- The fixed pin of a drone arm's fold hinge. The arm's steel case turns round it by 120°, and must be pressed against a stop at both ends.
- Datum: the case's mouth, z positive out of it; mm.
- A sliding cam in the case faces the pin: 5.6 across, 3.1 bore, two opposite lobes 0.8 high, with 60° crests and 24° flanks. A spring loads it with 44 N at rest and 64 N on the crest.
- The case's stops lie between z −1.6 and 0, from 3.25 to 3.8 radius; further in, the sliding cam's keyways cut them away.
- The case's floor ends at z −11.4 with a 2.7 hole; a DIN 6799 clip, size 1.9, sits outside it.
- The body offers a plastic ear, with up to 2.9 of depth for an anchor and a 1 mm floor below; an M1.6 × 3 screw comes through it.
- Torque: 150 N mm over the crest. Greased, dry outdoors.
- One million a year.

Cam lobes, a stop lug and an anchor on one small pin would take several milling set-ups. At a million a year metal injection moulding is the better way, in 420 stainless, which hardens against wear from the sliding cam.

The pin's two lobes have 30° crests. With the other cam's 60° they part 45° from mid-travel, so at the 60° stop the slider has dropped only 0.5 of its 0.8 mm. It is still on the flank, and keeps pushing the arm against the stop. A 3.4 mm wide lug on the disc reaches 3.8 mm out to meet the case.

The anchor is a 7 mm square with 6.5° of taper. The screw draws it into the ear without play, and the broad flats spare the plastic. Its thread is 2.6 mm deep, for the 2 mm of screw that comes through.

The pin is 3 mm, then 2.6 through the case's floor. The collar beyond the clip is 0.46 mm long: 64 N over π × 1.9 × 0.46 mm² is about 23 MPa in shear.

CAD program (CadQuery, mm):

```python
"""Rear cam shaft."""

import math
import cadquery as cq

M16 = 1.6
FRONT_FOLD = 162
REAR_FOLD = 120
CASE_D = 7.6
CASE_L = 11.4
CASE_FLOOR = 0.9
CAM_D = 5.6
CAM_BASE = 1.5
CAM_RISE, CAM_RAMP, CAM_BLEND, CAM_CREST = 0.8, 24, 5, 60  # the lobes' height; in degrees their helical flanks, the blend into the crest, and the sliding cam's crest
CAM_EAR = (1.8, 3.2)  # width and outer radius of the two ears that key the sliding cam
SHAFT_D, SHAFT_END, SHAFT_L = 3, 2.6, 12.4
CLIP_GROOVE = 1.9
CLIP_T = 0.5
TANG_GAP = 0.1
SQUARE = 7
SQUARE_SPAN = (TANG_GAP, 2.9)
SQUARE_TAPER = 6.5
SQUARE_TAP = 2.6
STOP_LUG = 3.4
PRELOAD = 90 - FRONT_FOLD / 2  # an arm at either stop stands so far up the flank


def tan(degrees):
    return math.tan(math.radians(degrees))


def peg(start, end, d):
    """A round pin, boss or hole along z from start to end."""
    return cq.Workplane("XY", origin=(0, 0, start)).circle(d / 2).extrude(end - start)


def square_tang():
    """The tapered square tang of a rear cam shaft."""
    profile = cq.Sketch().rect(SQUARE, SQUARE, angle=45).vertices().fillet(0.8)
    return (
        cq.Workplane("XY", origin=(0, 0, SQUARE_SPAN[0]))
        .placeSketch(profile)
        .extrude(SQUARE_SPAN[1] - SQUARE_SPAN[0], taper=SQUARE_TAPER)
    )


def stop_lug(z0, z1):
    return (
        cq.Workplane("XY", origin=(0, -CASE_D, z0))
        .box(STOP_LUG, CASE_D, z1 - z0, centered=(True, False, False))
        .intersect(peg(z0, z1, CASE_D))
    )


def cam_lobes(crest):
    """Two lobes that stand on z = 0 along x, with crests of so many degrees. Every radial line of a flank is level, so two cams bear face on face."""
    slope = CAM_RISE / CAM_RAMP

    def drop(a):
        return slope * (a if a > CAM_BLEND else (a + CAM_BLEND) ** 2 / (4 * CAM_BLEND))

    def section(x):
        angles = range(-CAM_BLEND, CAM_RAMP + 2 * CAM_BLEND, CAM_BLEND)
        right = [(x * tan(crest / 2 + a), CAM_RISE - drop(a)) for a in angles]
        left = [(-y, z) for y, z in reversed(right)]
        steps = list(range(len(right)))
        return (
            cq.Workplane("YZ", origin=(x, 0, 0))
            .spline(right, parameters=steps)
            .lineTo(*left[0])
            .spline(left, parameters=steps)
            .close()
            .val()
        )

    lobe = cq.Workplane(obj=cq.Solid.makeLoft([section(0.4), section(CAM_EAR[1] + 0.2)], True))
    return [lobe, lobe.rotate((0, 0, 0), (0, 0, 1), 180)]


def cam_head(fold):
    """What both cam shafts share: the disc with its stop lug, the lobes, whose width times them for that fold, and the pin with the clip's groove."""
    head = cq.Workplane("XY", origin=(0, 0, -CAM_BASE)).box(8, 8, CAM_BASE + TANG_GAP, centered=(True, True, False))
    for lobe in cam_lobes(fold + 2 * PRELOAD - 2 * CAM_RAMP - CAM_CREST):
        head = head.union(lobe.rotate((0, 0, 0), (1, 0, 0), 180).translate((0, 0, -CAM_BASE)))
    groove = (
        cq.Workplane("XY", origin=(0, 0, -CASE_L - CLIP_T - 0.04))
        .circle(2)
        .circle(CLIP_GROOVE / 2)
        .extrude(CLIP_T + 0.04)
    )
    return (
        head.intersect(peg(-5, TANG_GAP, CAM_D))
        .union(stop_lug(-CAM_BASE, TANG_GAP))
        .union(peg(CASE_FLOOR + 0.3 - CASE_L, -0.5, SHAFT_D))
        .union(peg(-SHAFT_L, -0.5, SHAFT_END))
        .cut(groove)
    )


end = SQUARE_SPAN[1]
result = (
    cam_head(REAR_FOLD)
    .union(square_tang())
    .cut(peg(end - SQUARE_TAP, end, M16))
    .cut(peg(end - SQUARE_TAP - 0.5, end, M16 - 0.35))
)
```
